- Job: carry a magnetic reading head on a sliding block, beside a scale tape on the edge of the swinging arm that the block slides along.
- Datum: the block's floor, the middle of its 74 mm length, and its flat rear face.
- Block: M3 threads 8 mm deep, 34 mm either side of the middle, 13 mm above the floor.
- Head: 30 mm long, 10 mm high, 10 mm deep, 9 g. It has two M3 threads, 6 mm deep and 20 mm apart, in its back.
- Tape: its centre runs 32 mm above the floor, and its surface 10.6 mm in front of the rear face. The head must read it across a gap of about 0.6 mm.
- Magnetic material near the head could disturb it.
- Slow motion, dry air. Yearly need: five.

The head is 10 mm deep and the tape lies 10.6 mm from the block's rear face. A flat plate on that face, with the head on its inner side, therefore gives the 0.6 mm gap without a bend or a spacer.

I cut it by laser from 3 mm aluminium 6061-T6, which is not magnetic. With M3 × 8 screws, 3 mm leaves 5 mm of thread in the head's 6 mm holes.

The plate is 76 mm long and 37 mm high. Its top is level with the head's, which is centred at 32 mm. Four 3.4 mm holes take the screws: two at ±34 mm, 13 mm up, and two at ±10 mm, 32 mm up. The laser cuts holes and outline together, so head and block are placed by one cut. Corners are rounded to 1.5 mm.

The model, in FreeCAD:

```python
"""Reader plate."""

import FreeCAD as App
import Part
from FreeCAD import Vector

CLEAR = {2: 2.4, 3: 3.4, 4: 4.5, 5: 5.5, 6: 6.6, 8: 9, 10: 10.5, 12: 12.5}
ARM_T = 8
CARRIAGE = (61.4, 34, 28)
BLOCK_L = 74
SIDE_SCREWS = (34, 13)
READER_PLATE_T, READER_PLATE_TOP = 3, 37
SCALE_HEAD_SCREWS = 20
SCALE_Z = CARRIAGE[2] + ARM_T / 2

width = BLOCK_L + 2
side = Part.makeBox(width, READER_PLATE_TOP, READER_PLATE_T, Vector(-width / 2, 0, 0))
corners = [e for e in side.Edges if abs(e.CenterOfMass.z - READER_PLATE_T / 2) < 1e-6]
side = side.makeFillet(1.5, corners)

holes = [
    Part.makeCylinder(CLEAR[3] / 2, READER_PLATE_T + 2, Vector(a * x, y, -1))
    for a in (1, -1)
    for x, y in (SIDE_SCREWS, (SCALE_HEAD_SCREWS / 2, SCALE_Z))
]
side = side.cut(holes)

result = side
Part.show(result)
```
